- Carries two seasoning pans in an open niche of a cooking machine, above the oil container.
- Datum: cabinet's front left corner on the floor; x right, y back, z up, in mm.
- Niche: side walls at x 31.5 and 338.5, back wall at y 320, front skin's inner face at y 1.5. The back left corner is bent with an inside radius of 3; the back right one is square.
- The pans' floor level is z 597, because suction tubes from above end 6 mm over it.
- Pans: 108 × 176 at the rim, centred at x 101 and 255, y 92; together 4 kg when full.
- An 8 mm oil hose rises through the shelf at x 178, y 85, in a grommet that needs a 12 mm hole in 1.5 mm sheet.
- Hands reach in daily; spills are wiped off. 300 a year.

Only 4 kg rest here, so a flat plate will do. In 1.5 mm stainless 304, which is also what the grommet's groove asks for, the 307 mm span sags by about 1 mm, even if it only rests on the two side walls.

The plate fills the niche from the front skin to the back wall, 318.5 mm deep, and is welded to the walls. Its back left corner has a radius of 3 to follow the bent wall; the other corners are square.

The 12 mm hose hole lies between the pans, 17 mm from either rim. It keeps its sharp edge, since the grommet covers it. The outer edges are broken by 0.3 mm, because hands pass the front one every day. There is no lip to hold spills. Laser cutting gives the whole shape.

The part in FreeCAD (millimetres):

```python
"""Shelf."""

from math import radians, sin, cos
import FreeCAD as App
import Part
from FreeCAD import Vector

SKIN = 1.5
EDGE_BREAK = 0.3  # cut edges within a hand's reach are brushed round, and drawn as chamfers
NICHE_X = 185
NICHE_W = 307
SHELF_Z = 597
NICHE_D = 320
WALL_HOLE = 54
GROMMET_HOLE = 12
LONG_DIP_AT = (178, 85)


def break_edges(part, t, size):
    """Chamfers both rims of each cut through a sheet. Small round holes stay sharp, for clinch nuts and seals; a size of 0 leaves the piece as cut."""
    if not size:
        return part
    rims = [e for e in part.Edges if e.BoundBox.ZLength < t / 2]
    return part.makeChamfer(size, [e for e in rims if not (e.isClosed() and e.Curve.Radius < WALL_HOLE)])


NICHE_LEFT, NICHE_RIGHT = NICHE_X - NICHE_W / 2, NICHE_X + NICHE_W / 2
edge = EDGE_BREAK

z = SHELF_Z - SKIN
r = 3
a = Vector(NICHE_LEFT, SKIN, z)
b = Vector(NICHE_RIGHT, SKIN, z)
c = Vector(NICHE_RIGHT, NICHE_D, z)
d = Vector(NICHE_LEFT + r, NICHE_D, z)
mid = Vector(NICHE_LEFT + r - r * cos(radians(45)), NICHE_D - r + r * sin(radians(45)), z)
e = Vector(NICHE_LEFT, NICHE_D - r, z)
outline = Part.Wire([
    Part.LineSegment(a, b).toShape(),
    Part.LineSegment(b, c).toShape(),
    Part.LineSegment(c, d).toShape(),
    Part.Arc(d, mid, e).toShape(),
    Part.LineSegment(e, a).toShape(),
])
part = Part.Face(outline).extrude(Vector(0, 0, SKIN))
part = part.cut(Part.makeCylinder(GROMMET_HOLE / 2, SKIN + 2, Vector(*LONG_DIP_AT, z - 1)))  # way of the oil's hose
part = break_edges(part, SKIN, edge)

result = part
Part.show(result)
```
